- Main housing of a window robot's track drive; 40,000 a year.
- Datum: x along travel, y from the glass, z inboard from the belt's middle.
- Belt loop: 15 mm wide, 20 mm radius round (±30, 20), open to the glass below y = 15.6.
- Pulley pin: 3 mm, at (30, 20), ending at z = 9.
- Pinion bush: 9 mm outside, 4 long, at (30, 28.4), from z = 9.5.
- Worm wheel pin: 3 mm, at (14.4, 25.9), from z = 10.8.
- Motor: 27.7 x 47 mm along x, axis at y = 37.1, z = 26, front at x = 1.5. A 1 mm front plate takes 21 N of worm thrust. A strap pulls it down at x = -27.
- Idler at (-30, 20) on a sprung fork, ±0.6 mm travel, 41 N.
- An outer shell meets it at z = 0, a gear cover at z = 26.
- Chassis posts: x = ±58, z = 0, tops at y = 24.
- Track load 47 N, pulley torque 0.8 N m at peak. Gears run in grease.

The gears mesh well only if all their axes stay true to each other, so one piece carries the pulley pin, the pinion's bush, the wheel's pin and the motor. Glass-filled PBT is stiff, stands grease and a warm motor, and is injection moulded.

A 2 mm wall at z = 9.5 to 11.5 parts the belt from all gears but the last pair: the pinion's teeth drive a ring gear inside the pulley, on the belt's side. On one side stands half of the hood over the belt, 1.4 mm clear of it. On the other stands a gearbox with its rim at z = 26, the worm's own height, so wheel and motor drop in from above.

- Pins and bush are pressed into seats 3 to 4 mm deep. The outer shell and the gear cover hold the far ends.
- Two cradles carry the motor's can, with the strap's bosses between them. A close groove takes the motor plate and with it the thrust.
- A guide, a walled channel and a bed hold the fork and its spring. Guide and bed also stop the fork at the ends of its travel. The fork's groove ends at x = -8.9, flush with the foot of the bed. A groove to x = -8.75 would cut 0.13 mm in behind the end of the bed, an undercut that a straight-pull mould can't release cleanly. The fork has its full travel all the same.
- Two ears at x = ±58 lead the track's load into the chassis.

The part in CadQuery (millimetres):

```python
"""Inner track shell."""

import math
import cadquery as cq

SIDE = 240
WALL, THIN_WALL, RIB = 3, 2, 1.6
FINE_DRAFT = 0.6
JOINT_PLAY = 0.2
PILOT = 2.35
CLEAR = 3.4
BOSS = 6.2
GRIP = 3  # the depth at which a drafted pilot hole has its size
SMALL_PILOT = 1.75
SMALL_BOSS = 4.8
TRACK_R = 20
WHEELBASE = 60
FORK_T, FORK_W, FORK_Z, FORK_REACH, FORK_TRAVEL, FORK_PLAY = 1, 6.4, 9, 20.5, 0.6, 0.15
TENSION_D = 6.8
TENSION_FITTED = 18
CHANNEL_WALL = 1.4
MODULE = 0.7
RING_TEETH = 36
PINION_TEETH = 12
SPUR_TEETH = 30
SMALL_TEETH = 15
WHEEL_TEETH = 20
WORM_R = 4.2
WHEEL_ANGLE = 189
PIN_D = 3
PIN_L = 20
PIN_PRESS = 2.97
PIN_BOSS = 7.2
MAIN_GRIP = 0.06
MAIN_BUSH = (5, 9, 4)
END_PLAY = 0.3
HUB_PLAY = 0.15
MID_Z = 9.5
WORM_Z = 26
GEAR_BOSS_Z = 13.4
AXLE_Z, AXLE_SEAT_Z, WHEEL_PIN_Z = -11, 5, 10.8
HOOD_R = 21.4
SKIRT_R = 15.5
BASE_Y = 15.6
TRACK_SCREWS, GEAR_SCREWS = [(0, 30), (-22, 46), (22, 46)], [(-3.1, 19.4), (46.9, 23), (37.5, 46.7)]
EAR_X, EAR_Z, EAR_REACH = 58, 24, 5
GEARBOX_X, GEARBOX_KNEE, GEARBOX_FLOOR, GEAR_EAR_D = (0, 43.8), 36, 1.35, 6.9
MOTOR_X = 1.5
MOTOR_D = 27.7
CRADLES_X, CRADLE_T, CRADLE_DEPTH = (-42, -12), 2.4, 7
STRAP_X, STRAP_W, STRAP_SCREW, STRAP_GAP = -27, 8.4, 18.2, 0.5  # its feet stand clear of their bosses, so that it clamps
MOTOR_PLATE_T = 1
MOTOR_ROOM = 14.3
PLATE_GROOVE = 1.3
PLATE_PLAY = 0.1


def tan(angle):
    return math.tan(math.radians(angle))


def cos(angle):
    return math.cos(math.radians(angle))


def polar(r, angle, centre=(0, 0)):
    return centre[0] + r * cos(angle), centre[1] + r * cos(angle - 90)


PULLEY_AT, IDLER_AT = (WHEELBASE / 2, TRACK_R), (-WHEELBASE / 2, TRACK_R)
FORK_X = IDLER_AT[0] + FORK_REACH  # the face that the spring presses on
PINION_AT = polar(MODULE * (RING_TEETH - PINION_TEETH) / 2, 90, PULLEY_AT)
WHEEL_AT = polar(MODULE * (SPUR_TEETH + SMALL_TEETH) / 2, WHEEL_ANGLE, PINION_AT)
WORM_AT = polar(MODULE * WHEEL_TEETH / 2 + WORM_R, 90, WHEEL_AT)
GEAR_DOWEL = (GEARBOX_X[1] - 22, WORM_AT[1] + MOTOR_ROOM + PLATE_GROOVE)
STRAP_SCREWS = [(STRAP_X, WORM_AT[1] + s * STRAP_SCREW) for s in (-1, 1)]
SMALL_Z = GEAR_BOSS_Z + 2 * END_PLAY
WHEEL_END = SMALL_Z - HUB_PLAY  # its thrust face


def box_plan(x0, x1, y0, y1):
    return [(x0, y0), (x1, y0), (x1, y1), (x0, y1)]


def drafted(points, root, tip):
    """The convex outline, lying at height root, drawn out to height tip; it narrows by the draft on the way."""
    return cq.Workplane("XY", origin=(0, 0, root)).polyline(points).close().extrude(tip - root, taper=FINE_DRAFT)


def peg(d, root, tip, angle=FINE_DRAFT, at=(0, 0)):
    """A round boss or core pin, d across at its tip and wider toward its root."""
    foot = cq.Vector(at[0], at[1], root)
    way = cq.Vector(0, 0, math.copysign(1, tip - root))
    length = abs(tip - root)
    if angle:
        return cq.Solid.makeCone(d / 2 + length * tan(angle), d / 2, length, foot, way)
    return cq.Solid.makeCylinder(d / 2, length, foot, way)


def pilot(mouth, floor, d=PILOT, at=(0, 0)):
    """The hole for a thread-forming screw, with its lead-in."""
    way = math.copysign(1, floor - mouth)
    tip = d - 2 * (abs(floor - mouth) - GRIP) * tan(FINE_DRAFT)
    return peg(tip, mouth, floor, at=at).fuse(peg(d, mouth, mouth + way * 0.4, 45, at))


def seat(d, mouth, floor, at):
    """The hole for a pin or bush, with its lead-in."""
    way = math.copysign(1, floor - mouth)
    return peg(d, mouth, floor, 0, at).fuse(peg(d, mouth, mouth + 0.3 * way, 45, at))


def hood(boss_d, inside, outside):
    """One half of the hood over the belt, with its two ears and the seats of the upper screws, open at z = 0."""
    grow = outside * tan(FINE_DRAFT)
    r = HOOD_R + THIN_WALL + grow
    ear_x, ear_y = EAR_X + EAR_REACH + grow, EAR_Z + WALL / 2
    half = (
        cq.Workplane("XY", origin=(0, TRACK_R, outside))
        .slot2D(WHEELBASE + 2 * r, 2 * r)
        .extrude(-outside, taper=FINE_DRAFT)
    )
    half = half.union(drafted(box_plan(-ear_x, ear_x, ear_y - WALL / 2 - grow, ear_y + WALL / 2 + grow), outside, 0))
    for point in TRACK_SCREWS[1:]:
        half = half.union(peg(boss_d, outside, 0, at=point))
    below = (
        cq.Workplane("YZ")
        .polyline([(BASE_Y, 0), (BASE_Y - grow, outside), (-SIDE, outside), (-SIDE, 0)])
        .close()
        .extrude(SIDE, both=True)
    )
    room = (
        cq.Workplane("XY", origin=(0, TRACK_R, 0))
        .slot2D(WHEELBASE + 2 * HOOD_R, 2 * HOOD_R)
        .extrude(inside, taper=FINE_DRAFT)
    )
    return half.cut(below).cut(room)


def gearbox_plan():
    left, right = GEARBOX_X
    top = WORM_AT[1] + MOTOR_ROOM + 2 * PLATE_GROOVE
    return [(left, BASE_Y), (right, BASE_Y), (right, GEARBOX_KNEE), (right + GEARBOX_KNEE - top, top), (left, top)]


def gear_room(floor_z):
    """The inside of the gearbox, open toward the motor."""
    left, right = GEARBOX_X[0] + THIN_WALL, GEARBOX_X[1] - THIN_WALL
    floor, knee, low, high = BASE_Y + GEARBOX_FLOOR, GEARBOX_KNEE - 0.8, WORM_AT[1] - MOTOR_ROOM, WORM_AT[1] + MOTOR_ROOM
    shelf_x, shelf_y = MOTOR_X + MOTOR_PLATE_T + 1.5, low - 2 * PLATE_GROOVE
    middle = (left + right) / 2 - 2
    main = [(shelf_x, floor), (right, floor), (right, knee), (right + knee - high, high), (shelf_x, high)]
    return (
        drafted(main, WORM_Z, floor_z)
        .union(drafted(box_plan(left, middle, floor, shelf_y), WORM_Z, floor_z))
        .union(drafted(box_plan(-1, middle, low, high), WORM_Z, floor_z))
    )


def plate_groove(floor):
    """The seat of the motor's plate, which takes the worm's thrust. It fits closely at its floor, in the shell and in the cover."""
    grow = (WORM_Z - floor) * tan(FINE_DRAFT)
    x, y = MOTOR_X + MOTOR_PLATE_T / 2, WORM_AT[1]
    half_x, half_y = (MOTOR_PLATE_T + PLATE_PLAY) / 2 + grow, MOTOR_ROOM + PLATE_GROOVE + grow
    return drafted(box_plan(x - half_x, x + half_x, y - half_y, y + half_y), WORM_Z, floor)


def motor_room(x, grow=0):
    """A length of the motor's can, about its own axis."""
    return (
        cq.Workplane("YZ", origin=(x - STRAP_W, WORM_AT[1], WORM_Z))
        .circle(MOTOR_D / 2 + grow)
        .extrude(2 * STRAP_W)
    )


def make_inner_track_shell():
    back = MID_Z + THIN_WALL
    (x, y), root_y, cradle_half = STRAP_SCREWS[1], TRACK_R + HOOD_R - 3, MOTOR_D / 2 - 1

    # The tension spring's channel
    mouth, end = FORK_X + 2 * FORK_TRAVEL, FORK_X + TENSION_FITTED
    channel_end = end + 1.5 * CHANNEL_WALL
    channel_in = TENSION_D / 2 + JOINT_PLAY
    channel_out = channel_in + CHANNEL_WALL

    plate = cq.Workplane("XY", origin=(0, 0, MID_Z))
    left, top = CRADLES_X[0] - CRADLE_T, WORM_AT[1] + cradle_half + 0.5
    motor_plan = [(left, root_y), (1, root_y), (1, top), (x + 3.5, top), (x + 3.5, y + 2.8), (x - 3, y + 2.8), (left, top)]
    shell = (
        plate.polyline(gearbox_plan()).close().extrude(THIN_WALL)
        .union(
            plate.polyline(box_plan(mouth, channel_end, TRACK_R - channel_out, TRACK_R + channel_out))
            .close()
            .extrude(THIN_WALL)
        )
        .union(plate.pushPoints([PULLEY_AT]).circle(SKIRT_R).extrude(THIN_WALL))  # closes the ring gear
        .union(
            plate.pushPoints(GEAR_SCREWS)
            .circle(GEAR_EAR_D / 2 + (WORM_Z - back) * tan(FINE_DRAFT))
            .extrude(THIN_WALL)
        )
        .union(plate.polyline(motor_plan).close().extrude(THIN_WALL))
    )

    # Two cradles for the motor, and between them the bosses of the strap that clamps it
    for cradle in CRADLES_X:
        plan = box_plan(cradle - CRADLE_T / 2, cradle + CRADLE_T / 2, WORM_AT[1] - cradle_half, WORM_AT[1] + cradle_half)
        shell = shell.union(drafted(plan, back, WORM_Z - MOTOR_D / 2 + CRADLE_DEPTH))
    plan = box_plan(STRAP_X - RIB / 2, STRAP_X + RIB / 2, STRAP_SCREWS[0][1], STRAP_SCREWS[1][1])
    shell = shell.union(drafted(plan, back, WORM_Z - STRAP_GAP - 2))
    for point in STRAP_SCREWS:
        shell = shell.union(peg(SMALL_BOSS, back, WORM_Z - STRAP_GAP, at=point))
    for cradle in CRADLES_X:
        shell = shell.cut(motor_room(cradle))
    shell = shell.cut(motor_room(STRAP_X, STRAP_GAP))
    for point in STRAP_SCREWS:
        shell = shell.cut(pilot(WORM_Z - STRAP_GAP, WORM_Z - 9, SMALL_PILOT, point))

    # The hood and the gearbox
    shell = shell.union(hood(BOSS, MID_Z, back)).union(drafted(gearbox_plan(), back, WORM_Z))
    for point in GEAR_SCREWS:
        shell = shell.union(peg(GEAR_EAR_D, back, WORM_Z, at=point))
    shell = shell.cut(gear_room(back)).cut(plate_groove(back))
    shell = shell.union(peg(BOSS, MID_Z, 0, at=TRACK_SCREWS[0]))

    # The guide for a leg of the fork
    guide = (
        cq.Workplane("XY", origin=(*IDLER_AT, MID_Z))
        .rect(2 * FORK_W, 2 * (TRACK_R - BASE_Y))
        .extrude(-2)
        .edges("|Z")
        .fillet(2)
    )
    shell = shell.union(guide)

    # The walls of the spring's channel
    for plan in (
        box_plan(mouth, channel_end, TRACK_R + channel_in, TRACK_R + channel_out),
        box_plan(mouth, channel_end, TRACK_R - channel_out, TRACK_R - channel_in),
        box_plan(end, channel_end, TRACK_R - channel_out, TRACK_R + channel_out),
    ):
        shell = shell.union(drafted(plan, MID_Z, -TENSION_D / 2))

    # The rib that the tension spring lies on; its end is the fork's inner stop
    bed = box_plan(FORK_X + FORK_TRAVEL, end + 0.5, TRACK_R - RIB / 2, TRACK_R + RIB / 2)
    shell = shell.union(drafted(bed, MID_Z, channel_in))

    # The groove's inner end is flush with the foot of the spring's bed, so that the mould draws straight
    leg_r = FORK_W / 2 + FORK_PLAY
    groove = (
        cq.Workplane("XY", origin=(IDLER_AT[0] - FORK_TRAVEL + FORK_PLAY, TRACK_R, MID_Z - 2))
        .moveTo(0, leg_r)
        .threePointArc((-leg_r, 0), (0, -leg_r))
        .hLineTo(FORK_REACH + 2 * FORK_TRAVEL - FORK_PLAY)
        .vLineTo(leg_r)
        .close()
        .extrude(FORK_Z + FORK_T + FORK_PLAY - (MID_Z - 2))
    )
    shell = shell.cut(groove)

    # The seats of the pins and of the main bush
    shell = (
        shell.union(peg(PIN_BOSS, back, WHEEL_END, 0, WHEEL_AT))
        .union(peg(MAIN_BUSH[1] + 3.6, back, GEAR_BOSS_Z, 0, PINION_AT))
        .union(peg(2 * PIN_D, MID_Z, AXLE_SEAT_Z, at=PULLEY_AT))
        .cut(seat(PIN_PRESS, AXLE_SEAT_Z, AXLE_Z + PIN_L, PULLEY_AT))
        .cut(seat(PIN_PRESS, WHEEL_END, WHEEL_PIN_Z, WHEEL_AT))
        .cut(seat(MAIN_BUSH[1] - MAIN_GRIP, MID_Z, GEAR_BOSS_Z, PINION_AT))
    )

    for point in TRACK_SCREWS:
        shell = shell.cut(pilot(0, MID_Z + 0.3, at=point))
    for point in GEAR_SCREWS:
        shell = shell.cut(pilot(WORM_Z, back, at=point))
    shell = shell.union(peg(1.6, WORM_Z, WORM_Z + 1.5, 3, GEAR_DOWEL))
    for s in (1, -1):
        shell = shell.cut(
            cq.Solid.makeCylinder(CLEAR / 2, 2 * WALL, cq.Vector(s * EAR_X, EAR_Z - 1, 0), cq.Vector(0, 1, 0))
        )
    return shell


result = make_inner_track_shell()
```
